When a harvester's saw chain breaks, its loose end whips round the sprocket at 40 m/s and can fly off as shot. I want a peg beside the sprocket that stops it. It sits on the inside of the hatch over the saw, and comes away with it.

The peg's axis is parallel to the sprocket's, 45 mm across and 78 mm up from it. The running chain reaches out to 68 mm from the sprocket's axis. Measured from the hatch's inner face, sprocket and chain lie between 52 and 64 mm.

The chain weighs 0.66 kg. Should it jam on the peg, the motor still pulls with 2.3 kN. 150 a year.

The peg's axis is 90 mm from the sprocket's, and the chain runs out to 68 mm. A 30 mm round bar leaves 7 mm between them: the chain runs free, but a loose end meets steel at once.

It is 64 mm long, so it covers the sprocket's whole width. A shorter one would let the chain slip past its end.

With a jammed chain the bending at the hatch is 2.3 kN × 58 mm / 2,650 mm³ = 50 MPa. The blow is the harder case: the whole chain at 40 m/s carries 0.5 × 0.66 × 40² = 528 J. That, and the cutters' edges, are why I choose 42CrMo4 over plain steel.

The peg is turned from bar and welded to the hatch. 42CrMo4 hardens beside a cold weld and can crack there, just where the blow bends the peg. So the joint is first heated to 250 °C, welded all round with low-hydrogen filler and left to cool slowly under a blanket. A 3 mm chamfer at the free end helps it past the chain when the hatch is closed.

CAD program (OpenSCAD, mm):

```openscad
// Chain catcher. Stops the end of a broken chain behind the sprocket.

$fn = 96;

BACK_Y = 1670;
BACK_T = 8;
SAW_Y = 1620;

diameter = 30;
height = BACK_Y + BACK_T - SAW_Y + 6;
bottom_chamfer = 1;
top_chamfer = 3;


// A round piece that stands on z = 0, with a chamfer at each end.
module turned(d, h, bottom, top) {
    r = d / 2;
    rotate_extrude()
        polygon([
            [0, 0],
            [r - bottom, 0],
            [r, bottom],
            [r, h - top],
            [r - top, h],
            [0, h]
        ]);
}


turned(diameter, height, bottom_chamfer, top_chamfer);
```
